- Goes into a stator slot after winding: closes the slot toward the rotor and separates the two coils in it, which belong to different phases.
- Free lane between the coils: 1.4 mm wide, running outward from the slot's mouth to the lined floor 20.15 mm from the motor's axis.
- Between the coils' inner faces, 13.95 mm out, and the slot lining's lips, 13.75 mm out, there is a 0.2 mm gap on each side of the lane. Both distances run from the motor's axis along the middle of a tooth, and the gap lies square to it; the core has nine teeth, 4 mm wide.
- Core 43.75 mm long; coil heads stand 4.2 mm beyond each end.
- Pushed in endways from the rear; wires cross the slots in front. Varnished afterwards.
- 320 V, 155 °C.
- 27,000 a year, fitted by hand.

One folded strip can do both jobs, which saves a second part to push into every slot. I crease 0.2 mm calendered aramid paper into a hat. The crown stands in the lane between the coils, and the brims slide into the 0.2 mm gaps over the lining's lips and shut the mouth. The paper fills those gaps with no play, so it rubs on its way in: the lining can give 0.05 mm toward the iron, and the wire, not yet varnished, a little more.

The crown is 1.3 mm wide outside, which leaves 0.05 mm a side in the 1.4 mm lane. It reaches 20.0 mm from the axis, 0.15 mm short of the lined floor, so it parts the coils over almost their full depth.

At 51.75 mm long, it stands 4 mm out of the core at each end. That keeps the phases apart beside the coil heads too, and stops 0.2 mm short of their outer faces, clear of the wires that cross in front.

The model, in CadQuery:

```python
"""Slot wedge."""

from math import cos, radians, sin, tan
import cadquery as cq

TEETH = 9
STACK_L = 43.75  # the core's length, within 0.2
TOOTH_W = 4
TOOTH_TIP = 13.5
LINER_T = 0.2
LINER_PLAY = 0.05
LINER_BEND_R = 0.25
LINED = LINER_T + LINER_PLAY
WEDGE_OVER, WEDGE_PLAY, WEDGE_TOP = 4, 0.05, 19.9
NEEDLE_LANE = 1.4


def slope(angle):
    return tan(radians(angle))


HALF_PITCH = 180 / TEETH


def beside_slot(along, off):
    """A point given along and off the middle of a tooth, as seen from the next slot, which lies on +x."""
    c, s = cos(radians(HALF_PITCH)), sin(radians(HALF_PITCH))
    return along * c + off * s, off * c - along * s


def tip_corner(tip, half_gap):
    """Where a line across the tooth at tip meets a line that runs half_gap beside the slot's middle."""
    return beside_slot(tip, tip * slope(HALF_PITCH) - half_gap / cos(radians(HALF_PITCH)))


def mirrored(side):
    """One side of a slot's outline, and then the other."""
    return side + [(x, -y) for x, y in side[::-1] if y]


def wedge_path(out):
    """A folded wedge, out from its middle: a hat that stands in the free lane between the coils, with its brims on the lining's lips."""
    brim = TOOTH_TIP + LINED + LINER_T / 2 + out
    web = (NEEDLE_LANE - LINER_T) / 2 - WEDGE_PLAY + out
    return mirrored(
        [beside_slot(brim, TOOTH_W / 2 + LINED + LINER_BEND_R), tip_corner(brim, web), (WEDGE_TOP + out, -web)]
    )


def fillet_corners(body, corners, radius):
    """Round the upright edges that stand on the given corners."""
    edges = [
        body.edges("|Z").edges(cq.selectors.NearestToPointSelector((x, y, WEDGE_L / 2))).val()
        for x, y in corners
    ]
    return body.newObject(edges).fillet(radius)


WEDGE_L = STACK_L + 2 * WEDGE_OVER

outer, inner = wedge_path(LINER_T / 2), wedge_path(-LINER_T / 2)

wedge = cq.Workplane("XY").polyline(outer + inner[::-1]).close().extrude(WEDGE_L)

# the insides of the four bends, and then their outsides
wedge = fillet_corners(wedge, [outer[1], inner[2], inner[3], outer[4]], LINER_BEND_R)
wedge = fillet_corners(wedge, [inner[1], outer[2], outer[3], inner[4]], LINER_BEND_R + LINER_T)

result = wedge
```
